An absolute encoder reads the angle of a robot's flipper shaft from a magnet on the shaft's end, and this small piece holds that magnet. It also has to keep a keyed hub from sliding off the shaft.

Datum is the hub's end face. The shaft, 25 in diameter, ends 0.5 mm below it, with two M4 threads 16 apart across its centre. The hub has two keyways 3.3 deep in its 25 bore, and carries a nut on a 42 thread that must still come off with your piece in place. The magnet is 6 in diameter and 3 thick, magnetised across. The encoder is fixed; its face is 8 mm from the datum, give or take the shaft's end float of 0.5 each way, and wants about 1.5 mm of air to the magnet. The shaft turns slowly. Two a year.

Eight millimetres must hold the cap, the magnet and the air gap. A 5 mm disc with the magnet standing 1.5 proud leaves exactly 1.5 in mid-float, and 1 to 2 over the whole of it.

The disc is turned from 6061, which doesn't disturb the field as steel would. At 34 across it covers the 25 bore and both keyways, and bears on the hub's face between them. It is also smaller than the 42 thread, so the nut passes over it. Because the shaft stops 0.5 short, the two screws clamp the cap on the hub and not on the shaft.

The magnet is glued into a central pocket 6.1 wide and 1.5 deep, which keeps it within 0.05 of the disc's centre. The disc itself can shift 0.25 on its screws, so centre it with a dial gauge on its rim before they are tightened. Two plain 4.5 holes take button-head screws. Their heads are 2.2 high and clear the encoder by 0.8, or by 0.3 with the shaft floated fully towards it; cap heads, 4 high, would strike it. Check that 0.3 with a feeler gauge when the encoder is fitted. The flipper's hub, which stops the shaft on its way towards the encoder, isn't on yet, so pull the shaft fully away and look for 1.3; the float of 1 then leaves the 0.3.

The model, in CadQuery:

```python
"""Magnet cap. z = 0 is the encoder's side, with the magnet's pocket; the hub's end face, the datum, is at z = 5."""

import cadquery as cq

CLEAR = {3: 3.4, 4: 4.5, 5: 5.5, 6: 6.6, 8: 9}  # clearance holes
END_WASHER, MAGNET_CAP_T, CAP_SCREWS = (34, 4), 5, 16
MAGNET = (6, 3)
MAGNET_PROUD = 1.5
SIDES = (1, -1)

CAP_HOLES = [(0, s * CAP_SCREWS / 2) for s in SIDES]


def make_magnet_cap():
    return (
        cq.Workplane("XY")
        .circle(END_WASHER[0] / 2)
        .extrude(MAGNET_CAP_T)
        .faces("|Z")
        .edges()
        .chamfer(0.5)
        .faces(">Z")
        .workplane(origin=(0, 0, MAGNET_CAP_T))
        .pushPoints(CAP_HOLES)
        .hole(CLEAR[4])
        .faces("<Z")
        .workplane(origin=(0, 0, 0))
        .hole(MAGNET[0] + 0.1, MAGNET[1] - MAGNET_PROUD)
    )


result = make_magnet_cap()
```
